The bonnet and cabin of a push-together toy rover close the front axle from above, carry the head's neck and must lock a swivelling mast in the body behind as the nose is plugged on; 100,000 a year. From the nose joint (x, back positive), centreline (y) and floor (z), the lower nose offers a 5.84 x 1.24 mm tab at z 10.2, pointing forward to x -28.7, and sockets for 2.0 mm pegs, 3.0 mm deep from z 7.9, at x -6, y ±12.8; the body has sockets for 2.0 mm pegs, from x 0.3 to 3.0, at y ±6.45, z 25.7. The 1.5 mm axle at x -12, z 7.3 pushes up with 10 N a side, the neck has a 4.7 mm post on a 3.4 mm spigot from z 18.2 to 14.2 at x -22.9, and the mast, at x 7.1, has a 5.2 mm groove from z 21.8 to 23.85 above a 6.8 mm flange.

This is an ABS moulding with walls of about 1 mm, parted at its rim, z 7.9. A 6.0 x 1.4 mm window in the bumper hangs on the lower nose's tab. The part then swings down on two 2.0 mm pegs, and two more point back into the body.

A fork reaches back from the roof to hold the mast. Its prongs are 1.5 mm high and stand 2.7 mm either side of the mast's axis, so they slide into the groove. Barbs close behind it by 0.4 mm. A pip under each prong overlaps the flange by 0.25 mm, which springs the prong up, presses the mast on its seat and gives the swivel friction.

Ribs 1.0 mm thick run in from the sides and stand on the axle. With 10 N spread over about 4.5 mm, each sees about 2 MPa. The neck's socket has three crush ribs. Windscreen, lamps and the square port are styling.

CAD program (CadQuery, mm):

```python
"""Upper nose."""

from math import cos, radians, sin, tan
import cadquery as cq

WALL = 1.0
THIN = 1.0  # ribs and bosses
DRAFT = 1.0
LEAN = tan(radians(DRAFT))
LEAD_IN = 0.3
PEG_D, PEG_LENGTH = 2.0, 2.8  # body pegs
CRUSH, RIB_ROOM = 0.15, 0.1  # a peg's interference on the ribs of its socket and its play between them, on the diameter
RIB_LAND = 0.05  # taken off a rib's crest. A rib yields at about 9 N a millimetre, which keeps the boss under 20 MPa
POST_D = 2.8
SHELL_LEAN = tan(radians(0.7))  # draft of the seams
SEAM_EDGE = 0.35
FAR = 60  # reach of cutting bodies
WHEEL_D = 14.6
WHEEL_OUTSIDE = 25  # from the middle to the rim's face
AXLE_D = 1.5
AXLE_PLAY = 0.12
AXLE_Z = WHEEL_D / 2
FRONT_X = -12
NOSE_RIM = 7.9
NOSE_PLAN = [(-29.1, 0), (-28.7, 4.9), (-27.7, 9), (-26.1, 12.4), (-23.3, 14.2), (-19.2, 15.7), (-14.5, 16.8), (-7.5, 17.6), (0, 17.8), (4, 17.8)]
FENDER_ROWS = [(7.9, 29.1, 17.85), (10.5, 28.85, 17.78), (13, 27.7, 17.7), (15, 26.1, 17.56), (16.6, 24.2, 17.3), (18, 21.8, 16.6), (19.1, 18.6, 14.5), (19.7, 14.6, 10.5), (19.95, 11, 6)]  # height, length, half width
CABIN_PLAN = [(-28.8, 0), (-28.4, 3.3), (-27.3, 6.1), (-25.6, 8.3), (-23.2, 9.8), (-19, 11), (-10, 11.5), (0, 11.6), (4, 11.6)]
CABIN_TOP, CABIN_TIP_LEAN, CABIN_SIDE_LEAN, ROOF_EDGE = 31, 1.2, 3.6, 1.2
CABIN_PROFILE = [(-29.4, 9.5), (-28.2, 13.4), (-26.3, 17.1), (-22.3, 21.9), (-15.5, 26.1), (-8, 28.2), (0, 28.9), (4, 28.95)]
CABIN_BLEND = 1.2  # into the fenders
SCREEN_DEPTH, SCREEN_CORNER, SCREEN_EDGE = 0.4, 0.8, 0.15
SCREEN_FRONT = [(0, 13.3), (2.2, 13.8), (3.9, 15), (5.2, 17), (6.1, 19.5), (6.7, 22.5), (7, 26), (7.1, 31)]  # half width, height
SCREEN_PLAN = [(-31, 7.2), (-1.8, 5.9), (-3, 2.5), (-7.7, 2.1)]  # ends in the roof's tongue
PORT_SIDE, PORT_TOP = 2.4, 15.9  # square port in the bonnet
SLOT_WIDTH, SLOT_Z = 6, (9.5, 10.9)  # window in the bumper, filled by the lower nose's hook
LAMP_RECESS = [(4.2, 6.9), (12.9, 6.9), (11.6, 10.4), (11, 11), (7.3, 11.1)]  # across, height
LAMP_BACK, LAMP_SWEEP, LAMP_SILL = (-26.1, 10.3), 19, 8.6  # the back wall passes through the ball, swept in plan
LAMP_Z, LAMP_BALL, LAMP_BAR, LAMP_BAR_LENGTH = 9.7, 2.1, 1.3, 5
NOSE_PEGS = [(-6, 12.8)]
TIE_Y, TIE_Z, TIE_LENGTH, TIE_PAD = 6.45, 25.7, 2.4, 2.3  # pegs into the cover at the top of the seam, and the pads that shut it there
FORK_Y, FORK_Z, FORK_HANGER = (2.7, 4.1), (21.9, 23.4), 1.3  # the fork that slides into the mast's groove
FORK_PRELOAD, FORK_RAMP = 0.25, 20  # a pip under each prong springs it up by this on the mast's flange, and holds the mast on its seat; the pip's slope
FORK_BARB, FORK_CREST, FORK_REACH = 0.4, 1.8, 3.2  # the barbs that close behind the groove, with their crests and the prongs' tips from the mast's axis
FRONT_BEARING_Y = 12.6
HOOK_POST = (-27.2, -25.8)
NECK_X, NECK_SEAT, NECK_D = -22.9, 18.2, 4.7
NECK_SPIGOT, NECK_FOOT = 3.4, 14.2
MAST_X = 7.1
MAST_PLAY = 0.2
MAST_FLANGE = 21.8
MAST_GROOVE_D = 5.2


def outline(z, points):
    """A spline at a height, closed by a straight line."""
    return cq.Workplane(origin=(0, 0, z)).spline(points).close().val()


def both_sides(half):
    """Points (x, y) of one side, continued round the other."""
    return [(x, -y) for x, y in reversed(half) if y] + list(half)


def both_hands(half):
    """Points (y, z) of one side, continued round the other."""
    return [(-y, z) for y, z in reversed(half) if y] + list(half)


def across(points):
    """A side outline, extruded to both sides."""
    return cq.Workplane("XZ").polyline(points).close().extrude(FAR, both=True)


def along(points, x0, x1):
    """A front outline, extruded from x0 to x1."""
    return cq.Workplane("YZ", origin=(x0, 0, 0)).polyline(points).close().extrude(x1 - x0)


def upright(points, top):
    """A plan, extruded from the ground to that height."""
    return cq.Workplane("XY").polyline(points).close().extrude(top)


def block(xs, ys, root, tip, draft=DRAFT):
    """A block that has these sizes at the height of its root and narrows toward its tip."""
    (x0, x1), (y0, y1), less = sorted(xs), sorted(ys), abs(tip - root) * tan(radians(draft))
    return (
        cq.Workplane("XY", origin=((x0 + x1) / 2, (y0 + y1) / 2, root))
        .rect(x1 - x0, y1 - y0)
        .workplane(offset=tip - root)
        .rect(x1 - x0 - 2 * less, y1 - y0 - 2 * less)
        .loft(ruled=True)
    )


def about(middle, size):
    return middle - size / 2, middle + size / 2


def turned(profile, at=(0, 0)):
    """A profile (radius, height), revolved about an upright axis."""
    return cq.Workplane("XZ", origin=(at[0], at[1], 0)).polyline(profile).close().revolve(360, (0, 0), (0, 1))


def post(at, d, tip, root, draft=DRAFT):
    """A round post with diameter d at its tip, which widens toward its root."""
    return turned([(0, tip), (d / 2, tip), (d / 2 + abs(root - tip) * tan(radians(draft)), root), (0, root)], at)


def peg(at, d, root, tip, lead=LEAD_IN):
    """A straight peg with a lead-in."""
    outward = lead if tip > root else -lead
    return turned([(0, root), (d / 2, root), (d / 2, tip - outward), (d / 2 - lead * 0.7, tip), (0, tip)], at)


def bore(at, d, mouth, floor, lead=0.2):
    """A straight hole with a lead-in."""
    inward = lead if floor > mouth else -lead
    return turned([(0, mouth), (d / 2 + lead, mouth), (d / 2, mouth + inward), (d / 2, floor), (0, floor)], at)


def rib(mouth, floor):
    """A crush rib with its crest on the z axis and its root toward +x. It rises from the mouth of its hole."""
    inward = 2 * LEAD_IN if floor > mouth else -2 * LEAD_IN
    slope = tan(radians(30))
    sections = [
        cq.Wire.makePolygon([(back, 0, z), (1, (back - 1) * slope, z), (1, (1 - back) * slope, z)], close=True)
        for z, back in ((mouth, LEAD_IN), (mouth + inward, 0), (floor, 0))
    ]
    return cq.Solid.makeLoft(sections, True)


def socket(at, d, mouth, floor):
    """A hole for a round peg of that diameter. Three crush ribs take up the scatter of the sizes, so the boss doesn't split."""
    hole = bore(at, d + RIB_ROOM, mouth, floor)
    crest = rib(mouth, floor).translate(((d - CRUSH) / 2 - RIB_LAND, 0, 0))
    for angle in (0, 120, 240):
        hole = hole.cut(crest.rotate((0, 0, 0), (0, 0, 1), angle).translate((at[0], at[1], 0)))
    return hole.union(post(at, d - CRUSH, floor, mouth, 0))  # the ribs' lands lie on one diameter, which a plug gauge checks


def lengthwise(shape, y, z):
    """Lays a shape that was built along z along x."""
    return shape.rotate((0, 0, 0), (0, 1, 0), 90).translate((0, y, z))


def pairs(places):
    return [(x, side * y) for x, y in places for side in (-1, 1)]


def fresh_edges(body, *parts):
    """The edges of a body that none of its parts had."""
    old = cq.Compound.makeCompound([e for part in parts for e in part.edges().vals()])
    return body.edges().filter(lambda e: old.distance(cq.Vertex.makeVertex(*e.positionAt(0.5).toTuple())) > 1e-3)


def under_profile(profile, depth=0):
    """All that lies under a roof line, or under its parallel at that depth."""
    points = [cq.Vector(*p) for p in profile]
    if depth:
        line = cq.Edge.makeSpline(points)
        points = []
        for k in range(13):
            p, t = line.positionAt(k / 12), line.tangentAt(k / 12)
            points.append(cq.Vector(p.x + t.y * depth, p.y - t.x * depth))
    return (
        cq.Workplane("XZ")
        .spline(points)
        .lineTo(points[-1].x, 0)
        .lineTo(points[0].x, 0)
        .close()
        .extrude(FAR / 3, both=True)
    )


def nose_outline(z, length, half):
    """The plan of the nose at a height, drawn to that length and half width."""
    return outline(z, both_sides([(x * length / -NOSE_PLAN[0][0] if x < 0 else x, y * half / NOSE_PLAN[-1][1]) for x, y in NOSE_PLAN]))


def fenders(wall=0.0):
    """The low, wide part of the nose; with a wall, the room inside it."""
    (rim, length, half), top = FENDER_ROWS[0], FENDER_ROWS[-1][0]
    line = cq.Edge.makeSpline([cq.Vector(*row) for row in FENDER_ROWS])
    rows = [line.positionAt(k / 15).toTuple() for k in range(16)]
    sections = [
        nose_outline(rim - 0.3 * wall + (z - rim) * (1 - 0.75 * wall / (top - rim)), l * (1 - 1.1 * wall / length), h * (1 - wall / half))
        for z, l, h in rows
    ]
    return cq.Workplane(obj=cq.Solid.makeLoft(sections))


def cabin(wall=0.0):
    """The high, narrow part of the nose; with a wall, the room inside it."""
    length, half = -CABIN_PLAN[0][0], CABIN_PLAN[-1][1]
    rows = ((NOSE_RIM + 1 - 2 * wall, 0, 0), (CABIN_TOP, CABIN_TIP_LEAN, CABIN_SIDE_LEAN))
    sections = [
        outline(z, both_sides([(x * (1 - (tip + 1.3 * wall) / length) if x < 0 else x, y * (1 - (side + wall) / half)) for x, y in CABIN_PLAN]))
        for z, tip, side in rows
    ]
    part = cq.Workplane(obj=cq.Solid.makeLoft(sections, True))
    part = part.intersect(under_profile(CABIN_PROFILE, wall * (1 + SCREEN_DEPTH / WALL)))
    if not wall:
        part = part.edges().filter(lambda e: e.BoundingBox().xlen > 10 and e.Center().z > NOSE_RIM + 2).fillet(ROOF_EDGE)
    return part


def before_seam():
    # All that lies before the nose seam, which opens upward for draft
    return across([(-FAR, 0), (0, 0), (-(CABIN_TOP + 1) * SHELL_LEAN, CABIN_TOP + 1), (-FAR, CABIN_TOP + 1)])


def lamp_plane(side):
    """The back wall of a lamp recess: the origin in the ball, z pointing forward."""
    sweep = radians(LAMP_SWEEP)
    return cq.Plane(origin=(LAMP_BACK[0], side * LAMP_BACK[1], LAMP_Z), xDir=(0, 0, 1), normal=(-cos(sweep), side * sin(sweep), 0))


def lamp_back(y, behind=0.0):
    return LAMP_BACK[0] + behind + (abs(y) - LAMP_BACK[1]) * tan(radians(LAMP_SWEEP))


def before_lamp_back(side, inner, outer, behind):
    """The plan of all that lies before the back wall of a lamp."""
    return [(-FAR, side * inner), (lamp_back(inner, behind), side * inner), (lamp_back(outer, behind), side * outer), (-FAR, side * outer)]


def lamp_recess(side):
    """The recess, which opens into an intake under its sill, less the bar and ball of the lamp."""
    inner, outer = LAMP_RECESS[0][0] - 1, LAMP_RECESS[1][0] + 1
    plane = lamp_plane(side)
    ball = cq.Workplane(plane).sphere(LAMP_BALL / 2, direct=(0, 1, 0))
    bar = cq.Workplane(cq.Plane(plane.origin, plane.zDir, plane.yDir * -side)).circle(LAMP_BAR / 2).extrude(LAMP_BAR_LENGTH)
    return (
        upright(before_lamp_back(side, inner, outer, 0), CABIN_TOP)
        .union(upright(before_lamp_back(side, inner, outer, 2 * WALL), LAMP_SILL))
        .intersect(along([(side * y, z) for y, z in LAMP_RECESS], -FAR, 0))
        .cut(ball)
        .cut(bar)
    )


def neck_pocket(grow=0.0, floor=NECK_SEAT):
    """The seat of the neck: round behind and open toward the bumper."""
    width = NECK_D + 0.5 + 2 * grow
    return (
        cq.Workplane("XY", origin=(NECK_X - FAR / 8, 0, floor))
        .slot2D(FAR / 4 + width, width)
        .extrude(CABIN_TOP - floor, taper=-DRAFT)
    )


def axle_way(x, d):
    return cq.Workplane("XZ", origin=(x, 0, AXLE_Z)).circle(d / 2).extrude(WHEEL_OUTSIDE, both=True)


def square_port():
    return block((-FAR, NECK_X - NECK_SPIGOT / 2 - 0.9), about(0, PORT_SIDE), PORT_TOP, PORT_TOP - PORT_SIDE, 0)


def bumper_slot():
    return block((-FAR, HOOK_POST[0]), about(0, SLOT_WIDTH), *SLOT_Z, 0)


def fork():
    # Two prongs on a hanger from the roof. They snap round the mast as the nose goes on, and give its swivel the friction
    (under, top), pip, front = FORK_Z, MAST_FLANGE - FORK_PRELOAD, -FORK_Z[0] * SHELL_LEAN - FORK_HANGER
    (inner, outer), tip, roof = FORK_Y, MAST_X + FORK_REACH, CABIN_PROFILE[-1][1] - WALL
    ramp, crest = (under - pip) / tan(radians(FORK_RAMP)), MAST_GROOVE_D / 2 - FORK_BARB
    prong = (
        across([(front + 0.1, under), (MAST_X - ramp, under), (MAST_X, pip), (MAST_X + ramp, under), (tip, under + LEAD_IN), (tip, top - LEAD_IN), (MAST_X + ramp, top), (0.8, top), (front + 0.1, top + 1.4)])
        .intersect(upright([(front, inner), (MAST_X, inner), (MAST_X + ramp, crest), (MAST_X + FORK_CREST, crest), (tip, inner + LEAD_IN), (tip, outer), (front, outer)], roof))
        .cut(post((MAST_X, 0), MAST_GROOVE_D + MAST_PLAY / 2, 0, roof, 0))
    )
    return (
        block((front - (roof - under) * LEAN, 1), about(0, 2 * (FORK_Y[1] + (roof - under) * LEAN)), roof, under)
        .intersect(before_seam())
        .union(prong)
        .union(prong.mirror("XZ"))
    )


screen = (
    cq.Workplane("YZ")
    .spline(both_hands(SCREEN_FRONT))
    .close()
    .extrude(-FAR)
    .intersect(upright(both_sides(SCREEN_PLAN[::-1]), FAR).edges("|Z").fillet(SCREEN_CORNER))
    .cut(under_profile(CABIN_PROFILE, SCREEN_DEPTH))
)

room = fenders(WALL).union(cabin(WALL))
room = room.cut(neck_pocket(THIN, NECK_FOOT))  # boss of the neck
inner, outer = NECK_D / 2 + THIN, LAMP_RECESS[1][0] + 3
for side in (-1, 1):  # walls behind the lamps
    backing = cq.Wire.makePolygon([(x, y, LAMP_SILL) for x, y in before_lamp_back(side, inner, outer, THIN)], close=True)
    height = CABIN_TOP - LAMP_SILL
    room = room.cut(cq.Workplane(obj=cq.Solid.extrudeLinear(backing, [], cq.Vector(LEAN * height, 0, height))))
for at in pairs(NOSE_PEGS):
    room = room.cut(post(at, POST_D, NOSE_RIM, CABIN_TOP, 0.6))
for side in (-1, 1):  # ribs that stand on the front axle
    room = room.cut(block(about(FRONT_X, THIN), (side * FRONT_BEARING_Y, side * FAR), NOSE_RIM, CABIN_TOP, -0.6))
    room = room.cut(block((-TIE_PAD, FAR), (side * (TIE_Y - TIE_PAD / 2), side * FAR), TIE_Z - TIE_PAD / 2, CABIN_TOP, -0.6))  # bosses of the upper pegs

low, high = fenders(), cabin()
body = fresh_edges(low.union(high), low, high).fillet(CABIN_BLEND)

# cut off at the nose seam, with a rounded edge there
front = body.intersect(before_seam()).faces(">X").edges("not <Z").fillet(SEAM_EDGE)
nose = fresh_edges(front.cut(screen), front, screen).fillet(SCREEN_EDGE)
nose = nose.cut(room)
for at in pairs(NOSE_PEGS):
    nose = nose.union(peg(at, PEG_D, NOSE_RIM, NOSE_RIM - PEG_LENGTH))
nose = nose.union(fork())
gap = TIE_Z * SHELL_LEAN
for side in (-1, 1):
    nose = nose.union(lengthwise(peg((0, 0), TIE_PAD, -WALL, gap, 0.05), side * TIE_Y, TIE_Z))
    nose = nose.union(lengthwise(peg((0, 0), PEG_D, gap, gap + TIE_LENGTH), side * TIE_Y, TIE_Z))
nose = (
    nose.cut(axle_way(FRONT_X, AXLE_D + AXLE_PLAY))
    .cut(neck_pocket())
    .cut(socket((NECK_X, 0), NECK_SPIGOT, NECK_SEAT, NECK_FOOT))
    .cut(square_port())
    .cut(bumper_slot())
)
for side in (-1, 1):
    nose = nose.cut(lamp_recess(side))

result = nose
```
